We need the clockwise propeller (seen from above) for a 37 g ducted quadcopter. Two go on each aircraft, 40,000 a year.

It pushes by hand onto a plain motor shaft, 0.8 mm in diameter. Take the top of the motor's bearing as z 0: the shaft ends at z 4.8, and nothing that turns may rub on the bearing. The duct round it is 31.8 mm in bore up to z 1.8, then flares to its lip at z 5.3. Fixed struts lie below z -0.8.

It must lift 9.2 gf in hover at about 28,000 rpm and survive 42,000 rpm, where the motor gives 1.2 mN m. Learners will fly it into things indoors and pull it off to replace it.

The duct limits the diameter, so I use four blades to get area: 30.7 mm across the tips leaves about 0.5 mm all round. They are set at about 29 degrees at mid-span and 22 at the tip, with the high edge leading.

PA6, injection moulded, is tough and fills thin blades. Measured along the axis, they are 0.75 mm thick at the tip and 0.3 mm at the edges. At 42,000 rpm a blade of about 0.046 g pulls with 8 N on 2.7 mm2 of root, only 3 MPa. The blades don't overlap in plan, so a plain two-part mould opens along the axis.

Three flats in the bore grip the shaft by 0.03 mm. I estimate 20 N to slide it, which at 0.4 mm radius holds 8 mN m, well above 1.2. The bore is 4.5 mm deep, so the shaft's end stops the hub 0.3 mm above the bearing; a 0.5 mm hole vents it. The hub is cored from below to keep its walls at about 0.9 mm.

CAD program (build123d, mm):

```python
"""Propeller CW. Its z 0 is the hub's underside, 0.3 mm above the top of the motor's bearing.

FOOT_H and HUB_Z are heights above the underside of the motor's mount, and serve only to find the bore's depth.
"""

import math
from build123d import *

BASE = (Align.CENTER, Align.CENTER, Align.MIN)
FOOT_H = 2.3
HUB_D, HUB_H, HUB_Z, HUB_EDGE = 6.4, 4.8, 19, 0.6
HUB_BORE, HUB_FIT = 1, 0.03  # three flats in the bore grip the shaft with about 20 N
PIP_D, PIP_H, VENT_D = 1.4, 0.3, 0.5  # the shaft's end stops under this pip, which keeps the hub off the motor
HUB_WALL, HUB_BOSS_D = 1, 2.6
BLADES, CAMBER = 4, 0.07
BLADE_EDGE = 0.3
BLADE = [  # radius, trailing edge (across, height), leading edge (across, height), thickness
    (2, -1.7, 0.5, 1.3, 3.6, 0.95), (4.2, -1.8, 0.5, 2.2, 3.8, 0.85), (6.4, -1.9, 0.5, 3.1, 3.8, 0.8), (8.6, -2, 0.5, 3.7, 3.7, 0.8),
    (10.8, -2.1, 0.5, 3.5, 3.3, 0.75), (13, -2.1, 0.5, 2.8, 2.8, 0.75), (15.2, -2.2, 0.5, 2.3, 2.3, 0.75)]
CAN_L = 16
CAP_RIM = 0.3
MOTOR_TOP = CAP_RIM + CAN_L
SHAFT_D, SHAFT_OUT = 0.8, 4.9


def camber_line(row, hand, side=0):
    """Points along a blade section, from the trailing to the leading edge: its middle (side 0), back (1) or face (-1)."""
    radius, v0, z0, v1, z1, thickness = row
    points = []
    for t in (0, 0.2, 0.4, 0.6, 0.8, 1):
        bulge = 4 * t * (1 - t)
        half = (BLADE_EDGE + (thickness - BLADE_EDGE) * math.sqrt(bulge)) / 2
        points.append((radius, hand * (v0 + (v1 - v0) * t), z0 + (z1 - z0) * t + CAMBER * (v1 - v0) * bulge + side * half))
    return points


hand = -1

sections = []
for row in BLADE:
    back, face = camber_line(row, hand, 1), camber_line(row, hand, -1)
    with BuildLine() as outline:
        Spline(*back)
        Line(back[-1], face[-1])
        Spline(*reversed(face))
        Line(face[0], back[0])
    sections.append(Face(outline.wire()))
with BuildPart() as blade:
    loft(sections)
with BuildPart() as prop:
    Cylinder(HUB_D / 2, HUB_H, align=BASE)
    fillet(prop.edges().sort_by(Axis.Z)[-1], HUB_EDGE)
    with PolarLocations(0, BLADES):
        add(blade.part)
    with BuildSketch():  # the hub is cored out from below
        Circle(HUB_D / 2 - HUB_WALL + 0.2)
        Circle(HUB_BOSS_D / 2, mode=Mode.SUBTRACT)
    extrude(amount=HUB_H - HUB_WALL, taper=1, mode=Mode.SUBTRACT)
    with Locations((0, 0, HUB_H)):
        Cone(PIP_D / 2, PIP_D / 2 - 0.1, PIP_H, align=BASE)
    with BuildSketch():
        Circle(HUB_BORE / 2)
        RegularPolygon((SHAFT_D - HUB_FIT) / 2, 3, major_radius=False, mode=Mode.INTERSECT)
    extrude(amount=FOOT_H + MOTOR_TOP + SHAFT_OUT - HUB_Z, mode=Mode.SUBTRACT)
    Hole(VENT_D / 2)
    Cone(SHAFT_D / 2 + 0.2, (SHAFT_D - HUB_FIT) / 2, 0.3, align=BASE, mode=Mode.SUBTRACT)

result = prop.part
```
